The left arm of a toy drummer swings about an upright pin inside the body, while the arm itself is outside. This part links the two. Datum: shoulder centre, on the inner face of the arm's 0.25 mm plate; mm.

- Pin: axis 3.6 ahead, 5.8 inward; shank 1.5, with a knurled neck 1.8 across and 0.5 long under its head, at the top. It turns with this part.
- Fixed bracket on the pin: reaches 4.05 above and below the datum.
- Flank between arm and pin: two openings, 5 long and 1 high, centred 2.6 ahead, 4.4 above and below.
- Cam finger: axis 8.9 ahead and 1.9 down, root 8.4 inward, pointing inward, with a 1.2 tail. It takes 0.5 N in play, and 9.5 N if a hand pushes the drawn-out arm inward.

The swing is 18° in all. A hand on the arm can put 54 N mm about the pin. 50,000 a year, indoors.

The link has to reach through two narrow openings, so it is a channel of 0.5 mm DC01, stamped, folded and zinc plated.

Its two ears lie flat to the openings, 8.8 mm apart on centres. They straddle the bracket with 0.1 mm on each side and run on outward as two prongs, 3.6 mm wide. The prongs end in tangs of 2.2 mm, which are staked in the arm's plate. Even if they took all of the 54 N mm, it would bend them edgewise, where they are strong: 54 / (2 × 0.5 × 2.2² / 6) = 67 MPa at the tangs.

The upper ear's bore is 1.76 mm and grips the pin's knurled neck. The lower one is 1.55 mm, a close fit on the shank.

The web joins the ears on the inner side, behind the pin's bracket. A rounded arm runs forward from it to the finger and has a 1.25 mm hole for the finger's tail. A hand's 9.5 N bends it with 9.5 × 3.5 / (3.6 × 0.5² / 6) = 220 MPa, which is near the yield point of DC01 and has to be tested.

The part in CadQuery (millimetres):

```python
"""Yoke. A channel behind the left flank. Its ears take the hinge pin and run on as two prongs, which are staked in the arm's plate. From the shoulder datum, X runs to the rear, Y up and Z outward."""

import cadquery as cq

SHAFT_D, PLAY, GRIP = 1.5, 0.1, 0.04  # GRIP: how much a pressed bore is under its shaft
ARM_PLATE_T = 0.25
TAIL_D = 1.2
HINGE, HINGE_T, HINGE_R, HINGE_EYE_R = (-3.6, 0, -5.8), 0.5, 0.3, 1.8
HINGE_KNURL_D = 1.8
YOKE_H, YOKE_Z, PRONG_AT, PRONG_W, PRONG_TANG_W, PRONG_HEAD = 9.3, -8.4, -2, 3.6, 2.2, (2.8, 1.1, 0.3)
FINGER = (-8.9, -1.9)

bend, front, rear = HINGE_R + HINGE_T, HINGE[0] - HINGE_EYE_R, PRONG_AT + PRONG_W / 2
ear_h = HINGE[2] + HINGE_EYE_R - YOKE_Z

# The channel: base, bends and ears
hollow = (
    cq.Workplane("XY", origin=(front, 0, YOKE_Z + HINGE_T))
    .box(rear - front, YOKE_H - 2 * HINGE_T, ear_h, centered=(False, True, False))
    .edges("|X and <Z")
    .fillet(HINGE_R)
)
yoke = (
    cq.Workplane("XY", origin=(front, 0, YOKE_Z))
    .box(rear - front, YOKE_H, ear_h, centered=(False, True, False))
    .edges("|X and <Z")
    .fillet(bend)
    .cut(hollow)
    .edges("|Y and <X and >Z")
    .fillet(1)
)

# The finger, with the hole for the tail
reach = HINGE[0] - FINGER[0]
finger = (
    cq.Workplane("XY", origin=(*FINGER, YOKE_Z))
    .pushPoints([(reach / 2, 0)])
    .slot2D(reach + 2 * HINGE_EYE_R, 2 * HINGE_EYE_R)
    .pushPoints([(0, 0)])
    .circle((TAIL_D + 0.05) / 2)
    .extrude(HINGE_T)
)
yoke = yoke.union(finger)

# The prongs with their staked heads, and the bores for the hinge pin
for side, bore in ((-1, SHAFT_D + PLAY / 2), (1, HINGE_KNURL_D - GRIP)):
    y = side * (YOKE_H - HINGE_T) / 2
    prong = (
        cq.Workplane("XY", origin=(PRONG_AT, y, HINGE[2]))
        .box(PRONG_W, HINGE_T, -HINGE[2], centered=(True, True, False))
        .faces(">Z")
        .workplane()
        .rect(PRONG_TANG_W, HINGE_T)
        .extrude(ARM_PLATE_T)
        .faces(">Z")
        .workplane()
        .rect(PRONG_HEAD[0], PRONG_HEAD[1])
        .extrude(PRONG_HEAD[2])
    )
    pin = (
        cq.Workplane("XZ", origin=(HINGE[0], y, HINGE[2]))
        .circle(bore / 2)
        .extrude(HINGE_T, both=True)
    )
    yoke = yoke.union(prong).cut(pin)

result = yoke
```
